A bottle depalletizer raises its carriages on roller chains. This part joins a chain's end to the carriage.

- It is fixed to a flat, upright steel face, which is the datum.
- The chain ends in a vertical M16 threaded anchor, 32 mm off the face. The thread runs from 75 mm above the load-bearing level to 50 mm below it.
- The chain pulls straight up with as much as 5.0 kN.
- A fitter sets the carriage's level at the anchor's nut, and needs a spanner on it from the side and from below.
- On two of the three places a switch bracket, 48 mm wide and 5 mm thick, stands on this part. It begins 44 mm beside the anchor and covers 8 to 56 mm off the face.
- Room: 78 mm off the face, 90 mm above the bearing level, 100 mm to each side of the anchor. On the two places with a switch bracket, the carriage passes a fixed toothed rack, which leaves only 66 mm off the face from 36 mm beside the anchor outward, on the bracket's side.
- Indoors; 60 a year.

The chain needs a ledge that stands out from a plain face and leaves the nut in the open. A length of 80 × 60 × 8 angle in S235 does this with two saw cuts and one hole. A closed box would be stiffer, but would shut the spanner out.

The 80 mm leg is welded to the face. The 60 mm leg is the ledge, with a 17.5 mm hole 32 mm out for the M16 anchor. It stays 18 mm inside the room in front of the anchor, and passes the toothed rack with 6 mm to spare.

The piece is 120 mm long, so the switch bracket, which ends 49 mm from the anchor, has a seat to weld to. A rolled angle has a radius of about 8 mm in its root, which the program draws. It reaches 16 mm off the face, and would hold a bracket with a square corner up to 8 mm off the ledge. The bracket's designer is therefore asked to cut off its lower corner next to the face by 10 × 10 mm; the model doesn't yet show the bracket or this cut. Once cut, the bracket sits flat from 18 to 56 mm off the face, 2 mm clear of the radius.

The load acts 24 mm from the ledge's root. If the full length shares it, 5,000 × 24 / (120 × 8² / 6) gives 94 MPa. Counting only the 72 mm within 45 degrees of the nut gives 156 MPa, still below the steel's yield of 235 MPa. The part is painted after welding.

CAD program (FreeCAD, mm):

```python
"""Chain lug. x = 0 is the carriage's face, y points up from the ledge's underside, where the nut bears, and z runs along the face."""

import math

import FreeCAD as App
import Part
from FreeCAD import Vector

CLEAR = {4: 4.5, 5: 5.5, 6: 6.6, 8: 9, 10: 11, 12: 13.5, 14: 15.5, 16: 17.5}  # ISO 273
LUG = (60, 80, 8)
ROOT_R = 8  # of the rolled angle; the switch bracket's corner must be cut off to clear it
LUG_L = 120
LUG_OUT = 32
BACK = Vector(0, 1, 0)


def angle_section(w, h, wall, root):
    """A rolled angle, with the radius in its root."""
    c = wall + root
    m = c - root * math.sqrt(0.5)
    outline = Part.makePolygon([
        Vector(c, wall, 0),
        Vector(w, wall, 0),
        Vector(w, 0, 0),
        Vector(0, 0, 0),
        Vector(0, h, 0),
        Vector(wall, h, 0),
        Vector(wall, c, 0),
    ])
    arc = Part.Arc(Vector(wall, c, 0), Vector(m, m, 0), Vector(c, wall, 0))
    return Part.Face(Part.Wire(outline.Edges + [arc.toShape()]))


section = angle_section(*LUG, ROOT_R)
part = section.translated(Vector(0, 0, -LUG_L / 2)).extrude(Vector(0, 0, LUG_L))
hole = Part.makeCylinder(CLEAR[16] / 2, LUG[2], Vector(LUG_OUT, 0, 0), BACK)

result = part.cut(hole)
Part.show(result)
```
